The rear wall of an electric furnace carries live heater terminals, which a removable guard must keep from people's hands while letting out the heat they give off, with the space behind it at about 80 °C. From the middle of the wall, the lead-outs lie 342 mm to each side, from 310 mm below to 260 mm above, and probe cables bend out to 76 mm from the wall; four posts, 79 mm long and tapped M5, stand at the corners of a rectangle 500 wide and 800 high. A cable entry plate, 110 high and 60 deep, stands on the wall 430 mm to one side and 375 mm below the middle, and its cables stay in place when the guard comes off; the wall is free over 920 x 990 mm, and 60 guards are needed a year. A guard of metal must be earthed: a wire with an M5 ring lug comes from a stud on the wall, 150 mm above the middle, with slack to lift the guard off before the wire is undone.

The guard is a shallow tray, 860 x 900 x 80 mm, cut by laser from one sheet of DC01 and folded on four sides, so it needs no tooling. It carries only itself and the end of its earth wire, so 1 mm is enough. That keeps it near 8 kg for one person to lift off, where 2 mm would double it.

The depth follows from the posts: 79 mm of post and 1 mm of sheet bring the folded edges just to the wall. The probe cables then have 3 mm left inside.

Two rows of 25 slots lie 800 mm apart in height, so warm air leaves at the top and draws cool air in below. Each slot is 50 long but only 5 wide, too narrow for a finger.

One side has a notch of 114 x 62 mm, open at its edge. It passes over the entry plate with 2 mm to spare, so the guard comes straight off with the cables still in their glands. Holes of 6.6 mm let the M5 screws find the posts.

The earth wire goes on an M5 stud, 12 mm long, which is welded to the inside after folding, 150 mm above the middle and 70 mm from it on the side away from the notch. The program leaves this stud out, but no guard may be fitted without it: a heater wire that comes loose could make the sheet live.

The part in build123d (millimetres):

```python
"""Terminal cover. The origin is the middle of its outer face; y points up, and z to the wall."""

from build123d import *

LOW, HIGH = (Align.CENTER, Align.CENTER, Align.MIN), (Align.CENTER, Align.CENTER, Align.MAX)
CLEAR = {4: 4.5, 5: 5.5, 6: 6.6, 10: 11, 12: 13}  # clearance holes by thread
CORNER_GAP = 0.2  # between the flanges of a folded box
BODY_H = 1040
BODY_Z0 = 630
BODY_ZM = BODY_Z0 + BODY_H / 2
GUARD_W, GUARD_H, GUARD_D, GUARD_T = 860, 900, 80, 1  # terminal cover
GUARD_POSTS = (500, 800)
VENT_L, VENT_W, VENT_PITCH, GUARD_VENTS = 50, 5, 15, 25
ENTRY_Z, ENTRY_H, ENTRY_D = 775, 110, 60  # gland plate of the terminal room


def channel(width, depth, t):
    """Section of a sheet with two edges folded up, inner radius t."""
    with BuildSketch() as section:
        with Locations((0, depth)):
            RectangleRounded(width, 2 * depth, 2 * t)
            RectangleRounded(width - 2 * t, 2 * (depth - t), t, mode=Mode.SUBTRACT)
            Rectangle(width, depth, align=(Align.CENTER, Align.MIN), mode=Mode.SUBTRACT)
    return section.sketch


def tray(length, width, depth, t):
    """A sheet with four edges folded up, and reliefs in the corners."""
    relief = 2.5 * t
    with BuildPart() as pan:
        extrude(Plane.XZ * channel(length, depth, t), amount=width / 2 - relief, both=True)
        extrude(Plane.YZ * channel(width, depth, t), amount=length / 2 - relief, both=True)
        with Locations((0, 0, relief)):
            with GridLocations(length - t, 0, 2, 1):
                Box(t, width - 2 * (t + CORNER_GAP), depth - relief, align=LOW)
            with GridLocations(0, width - t, 1, 2):
                Box(length - 2 * (t + CORNER_GAP), t, depth - relief, align=LOW)
    return pan.part


with BuildPart() as cover:
    add(tray(GUARD_W, GUARD_H, GUARD_D, GUARD_T))
    with Locations((-GUARD_W / 2, ENTRY_Z - BODY_ZM, GUARD_D)):
        Box(4 * GUARD_T, ENTRY_H + 4, ENTRY_D + 2, align=HIGH, mode=Mode.SUBTRACT)  # goes over the gland plate
    with BuildSketch():
        with GridLocations(VENT_PITCH, GUARD_POSTS[1], GUARD_VENTS, 2):
            SlotOverall(VENT_L, VENT_W, rotation=90)
    extrude(amount=GUARD_T, mode=Mode.SUBTRACT)
    with GridLocations(*GUARD_POSTS, 2, 2):
        Hole(CLEAR[6] / 2)

result = cover.part
```
